- Closes the underside of a vial tray's drive, so that nobody touches the belt, the slip ring or the circuit board.
- Measured from the tray's axis and the underside of the bracket that it closes:
  - bracket opening x -66 to 136, y ±57 mm;
  - four M3 nuts at x -40 and 115, y ±79;
  - leads hang down to 20 mm;
  - a controller's roof lies 24 mm down, as far as x = 110;
  - a 7 mm cable leaves towards +y at x = 93, about 7 mm down.
- The board, at x 42 to 130, gives off a few watts.
- Condensate may drip in and must not stand.
- The pan comes off for service with the cable still plugged in.
- 3,000 a year.

There are 4 mm between the lowest leads and the controller's roof. A 2 mm floor fits between them, 1.5 mm under the leads and 0.5 mm over the roof.

The pan is moulded in flame-retardant PC-ABS, since it encloses a live board. It measures 214 x 144 mm, overlaps the opening all round, and has 8 mm corners and 1° of draft. Four flat ears carry the screws outside the walls, where a driver reaches them from below once the tray is lifted off the controller; until then the roof lies 22 mm under the two ears at x = -40.

The cable lies in a notch 8 mm wide that is open at the rim, so the pan drops away without unplugging it. It must drop 20 mm to pass the leads and has only 0.5 mm over the roof, so for this too the tray is lifted first.

The floor is level, so water stands wherever it finds no slot. Slots under the board alone would leave it standing from x = -70 to 57 and beyond y ±42. So 75 slots of 36 x 5 mm spread under the whole bracket opening: three rows at y -40, 0 and 40, each of 25 slots, 8 mm apart from x = -62 to 130. Surface tension carries about 15 mm² of water, seen in section, across a slot of any width. A slot 2 mm wide would thus hold water 7 mm deep, far above the 2 mm floor; one of 5 mm holds at most 3 mm, with the drop that hangs below it, and is still too narrow for a finger.

The slots also let air in to the board. The price of the low floor is that 66 of them lie 0.5 mm over the roof; only the nine beyond its edge breathe freely, so the board's temperature has to be measured.

It is not yet shown that no condensate stands: the 3 mm that a slot can hold are more than the floor's 2 mm, and so narrow a gap over the roof can hold water instead of letting it run off. So before the pan is made, a slotted sample must be wetted over a level painted sheet at that distance; if water stays, slots alone do not meet the need, and the roof must lie lower under the pan, with room for a floor that slopes to its slots.

CAD program (build123d, mm):

```python
"""Tray pan. Shuts in the tray's board, belt and slip ring from below. Its slots let air in and drips out.

x and y start at the tray's axis. z is the height above the bench; the bracket's underside lies at z = 148.
"""

import math
from build123d import *

WALL = 2.5
DRAFT = 1
M3_CLEAR = 3.4
CABLE_D = 7
TRAY_Z0 = 153
BRACKET_T = 2.5
PAN, PAN_Z0, PAN_WALL, PAN_CORNER, PAN_NOTCH_Z = (-72, 142, -72, 72), 124.5, 2, 8, 135
PAN_SCREWS, PAN_VENTS, PAN_VENT_W = [(x, y) for x in (-40, 115) for y in (-79, 79)], [(-62 + 8 * k, y) for k in range(25) for y in (-40, 0, 40)], 5  # under the whole opening, and wide, so that they hold less water
TRAY_PLUGS = {"cable": (93, 38), "turn motor": (49, -27), "reach motor": (49, -11), "head": (49, 10), "turn sensor": (49, 30)}
WAYS = {"x": Vector(1, 0, 0), "y": Vector(0, 1, 0), "z": Vector(0, 0, 1)}
PLANES = {"x": Plane.YZ, "y": Plane.XZ, "z": Plane.XY}


def outline(*corners):
    """A closed outline through (u, v) or (u, v, corner radius)."""
    points = [c[:2] for c in corners]
    area = sum(a[0] * b[1] - a[1] * b[0] for a, b in zip(points, points[1:] + points[:1]))
    with BuildSketch() as sketch:
        Polygon(*(points if area > 0 else points[::-1]), align=None)
        for u, v, r in (c for c in corners if len(c) == 3 and c[2]):
            fillet(sketch.vertices().sort_by_distance((u, v, 0))[0], r)
    return sketch.sketch


def rect(u0, u1, v0, v1, r=0):
    return outline((u0, v0, r), (u1, v0, r), (u1, v1, r), (u0, v1, r))


def discs(d, centres=((0, 0),)):
    with BuildSketch() as sketch:
        with Locations(*centres):
            Circle(d / 2)
    return sketch.sketch


def slots(length, w, centres, angle=0):
    with BuildSketch() as sketch:
        with Locations(*centres):
            SlotOverall(length, w, rotation=angle)
    return sketch.sketch


def pad(sketch, axis, start, end, draft=0, mode=Mode.ADD):
    """Extrudes a sketch along an axis; it is true at start and narrows by the draft. Its (u, v) are the two other axes."""
    placed = Pos(WAYS[axis] * start) * PLANES[axis].location * sketch
    return extrude(placed.faces(), abs(end - start), dir=WAYS[axis] * (end - start), taper=draft, mode=mode)


def cut(sketch, axis, start, end, draft=0):
    return pad(sketch, axis, start, end, draft, Mode.SUBTRACT)


def edges_at(part, axis, level):
    """The edges that lie in the plane at that level."""
    return ShapeList(e for e in part.edges() if all(abs((e @ t).dot(WAYS[axis]) - level) < 1e-4 for t in (0, 0.4, 1)))


def grown(extent, by):
    u0, u1, v0, v1 = extent
    return u0 - by, u1 + by, v0 - by, v1 + by


BRACKET_Z1 = TRAY_Z0 - WALL
PAN_Z1 = BRACKET_Z1 - BRACKET_T


def pan_room(inset):
    return rect(*grown(PAN, -inset), PAN_CORNER - inset)


def pan_notch():
    """The tray's cable lies in it; as (x, z)."""
    x, half = TRAY_PLUGS["cable"][0], CABLE_D / 2 + 0.5
    return outline((x - half - 0.3, PAN_Z1), (x - half, PAN_NOTCH_Z, 3.5), (x + half, PAN_NOTCH_Z, 3.5), (x + half + 0.3, PAN_Z1))


floor = PAN_Z0 + PAN_WALL
with BuildPart() as pan:
    pad(pan_room(0), "z", PAN_Z1, PAN_Z0, DRAFT)
    fillet(edges_at(pan, "z", PAN_Z0), PAN_WALL + 1)
    pad(slots(24, 12, [(x, y - math.copysign(6, y)) for x, y in PAN_SCREWS], 90), "z", PAN_Z1, PAN_Z1 - PAN_WALL)
    with BuildPart(mode=Mode.SUBTRACT) as room:
        pad(pan_room(PAN_WALL), "z", PAN_Z1, floor, DRAFT)
        fillet(edges_at(room, "z", floor), 1)
    cut(pan_notch(), "y", PAN[3] - PAN_WALL - 1, PAN[3])
    cut(discs(M3_CLEAR, PAN_SCREWS), "z", PAN_Z1 - PAN_WALL, PAN_Z1)
    cut(slots(36, PAN_VENT_W, PAN_VENTS, 90), "z", PAN_Z0, floor)

result = pan.part
```
